Two end plates of a wet-bench rack are lifted by ears at their upper corners. This part keeps a pair of ears at their spacing, 234 mm between the plates' inner faces.

Take the socket's axis as datum. Each plate offers a round socket, 12 mm across and 6 mm deep, and an M8 screw that projects 17.5 mm from the socket's floor. A robot's lifting bar, 10 mm across, runs parallel below and comes as near as 13.7 mm, centre to centre. It must not touch.

Allow 25 N along the axis, either way. The rack goes through hydrofluoric acid, sulfuric acid and pure water, at 20 to 250 °C. Metal is forbidden and no liquid may stay inside. We need 200 a year.

A plain round PTFE rod does this job. It can be bought ground to size, so only the ends need turning.

The diameter is 15 mm. That leaves 13.7 − 7.5 − 5 = 1.2 mm to the lifting bar, and a shoulder about 1.45 mm wide around the spigot to set the plates' distance. As a strut it would buckle at π² x 500 MPa x 2,485 mm⁴ / 234² = 220 N cold, far above 25 N. At 250 °C PTFE keeps only some 40 MPa, and the same sum gives 18 N, too little. But it is for hinged ends. Here shoulder and spigot hold the ends square in plates much stiffer than the rod, and fixed ends bear four times as much, about 72 N.

The spigots are 12.1 mm across, 0.1 mm tight in their sockets, so the fit takes side loads and the thread doesn't. They are 5.9 mm long, which lets the shoulder seat before the end touches the floor. A 0.5 mm chamfer starts them.

Each end is tapped M8, 19.5 mm deep, with 2 mm of wall left around the thread. A 6 mm drain behind the screw's tip opens downward.

CAD program (build123d, mm):

```python
"""Tie rod."""

from build123d import *

SPAN = 234  # between the plates
SIDE_D = 29
TIE_D = 15
TIE_SOCKET = 12
SOCKET_DEPTH = 6
TIGHT = 0.1  # interference of the spigots
END_GAP = 0.1  # over a socket's floor, so that the shoulder seats
CHAMFER = 0.5  # on the spigots
SPIGOT_L = SOCKET_DEPTH - END_GAP
ROD_L = SPAN + 2 * SPIGOT_L
THREAD_D = 8
TAP_DEPTH, CORE_D, CORE_DEPTH = 19.5, 6.8, 23.5
DRAIN_D, DRAIN_FROM_END = 6, 23  # too wide for liquid to hang in it
DRAIN_Z = [side * (ROD_L / 2 - DRAIN_FROM_END) for side in (-1, 1)]


def tap_ends(blank):
    """An M8 thread in each end, and behind the screw's tip a drain that opens downward, which is -Y"""
    with BuildPart() as tapped:
        add(blank)
        with Locations(Pos(Z=ROD_L / 2), Rot(Y=180) * Pos(Z=ROD_L / 2)):
            CounterBoreHole(CORE_D / 2, THREAD_D / 2, TAP_DEPTH, CORE_DEPTH)
        with BuildSketch(Plane.XZ), Locations(*[(0, z) for z in DRAIN_Z]):
            Circle(DRAIN_D / 2)
        extrude(amount=SIDE_D, mode=Mode.SUBTRACT)
    return tapped.part


d = TIE_D
socket = TIE_SOCKET

with BuildPart() as rod:
    Cylinder(d / 2, SPAN)
    Cylinder((socket + TIGHT) / 2, ROD_L)
    rims = rod.edges().filter_by(GeomType.CIRCLE).sort_by(Axis.Z)
    chamfer([rims[0], rims[-1]], CHAMFER)

result = tap_ends(rod.part)
```
